Inside a robot's wrist this shaft carries one drive forward while a second shaft, 20 mm thick, turns within it. Places are from its rear end. A spur wheel with a 40 mm bore sits at 2 to 18 mm, and a mitre gear of the same bore starts at 343 mm, with a 1 mm shim behind it. Ball bearings 40 x 68 x 15 stand at 168 and 327 mm. Between wheel and first bearing the shaft passes a 44 mm bore. The inner shaft runs in a needle cup, 26 mm outside, at 1 to 17 mm, and in a ball bearing 20 x 32 x 7 at 359 mm that also takes thrust. Torque reaches 73 Nm in both directions, at up to 2,700 rpm in oil. Build 2,000 a year.

Everything outside has a 40 mm bore, so the shaft is one ground diameter, 369 mm long, and clears the 44 mm passage by 2 mm all round. The 24 mm bore leaves the same gap round the inner shaft. It is turned from thick 42CrMo4 tube.

The rear mouth is opened to 26 mm, 17 mm deep, for the needle cup. The nose has a 32 mm seat with a shoulder at 359 mm and a snap-ring groove at 366 mm, so the thrust bearing is held both ways.

Two key seats, 6 mm wide and 14 mm long, drive the gears. The front one ends at 357.5 mm, behind the bearing seat, where the wall would be too thin for it. Under the rear key 3.5 mm of wall remain; taken as a 33 by 26 mm tube, 73 Nm gives about 17 MPa.

A circlip groove ending at 168 mm locates the first ball bearing.

The part in CadQuery (millimetres):

```python
"""Hollow shaft."""

import cadquery as cq


def ring(inside, outside, start, end):
    """The profile of a ring."""
    return [(inside, start), (outside, start), (outside, end), (inside, end)]


TIGHT = 0.012
BIG_BEVEL_BORE = 40
HOLLOW_END = -404
KEY = 6
SHORT_KEY = 14
KEY_SUNK = 3.5
HOLLOW_SHAFT = (369, ((10, SHORT_KEY), (350.5, SHORT_KEY)))
CIRCLIP_GROOVE = (37.5, 166.15, 168)  # DIN 471, 40 x 1.75
NOSE_BEARING_X = -45
SNAP_GROOVE = (30, 33.2, 366, 367.3)
BEARINGS = {"6804": (20, 32, 7)}
NEEDLE_BEARING_OD = 26
HOLLOW_BORE, NEEDLE_SEAT, NEEDLE_FIT = 24, 17, NEEDLE_BEARING_OD - 0.02
HOLLOW_MOUTH = [(HOLLOW_BORE, NEEDLE_SEAT), (NEEDLE_FIT, NEEDLE_SEAT), (NEEDLE_FIT, 1), (NEEDLE_BEARING_OD + 2, 0), (BIG_BEVEL_BORE - 2, 0), (BIG_BEVEL_BORE + TIGHT, 1)]
NOSE_SEAT, NOSE_SHOULDER, NOSE_RELIEF = BEARINGS["6804"][1] + 0.02, NOSE_BEARING_X - HOLLOW_END, 29.5  # the gear that is shrunk over it closes the seat to size
HOLLOW_NOSE = [(BIG_BEVEL_BORE + TIGHT, HOLLOW_SHAFT[0] - 1), (BIG_BEVEL_BORE - 2, HOLLOW_SHAFT[0]), (NOSE_SEAT + 0.6, HOLLOW_SHAFT[0]), (NOSE_SEAT, HOLLOW_SHAFT[0] - 0.3),
               (NOSE_SEAT, NOSE_SHOULDER), (NOSE_RELIEF, NOSE_SHOULDER), (NOSE_RELIEF, NOSE_SHOULDER - 2), (HOLLOW_BORE, NOSE_SHOULDER - 2)]
HOLLOW_PROFILE = HOLLOW_MOUTH + HOLLOW_NOSE


def turned(profile):
    """Revolves corners (diameter, z) about the z axis."""
    return cq.Workplane("XZ").polyline([(d / 2, z) for d, z in profile]).close().revolve(360, (0, 0), (0, 1))


def key_seat(d, z, length, width=KEY):
    """A key's pocket in a shaft; added, it is the key itself."""
    plane = cq.Plane(origin=(d / 2 - KEY_SUNK, 0, z), xDir=(0, 0, 1), normal=(1, 0, 0))
    return cq.Workplane(plane).slot2D(length, width).extrude(KEY)


_, keys = HOLLOW_SHAFT
shaft = (
    turned(HOLLOW_PROFILE)
    .cut(turned(ring(CIRCLIP_GROOVE[0], 50, *CIRCLIP_GROOVE[1:])))
    .cut(turned(ring(*SNAP_GROOVE)))
)
for z, key in keys:
    shaft = shaft.cut(key_seat(BIG_BEVEL_BORE, z, key))

result = shaft
```
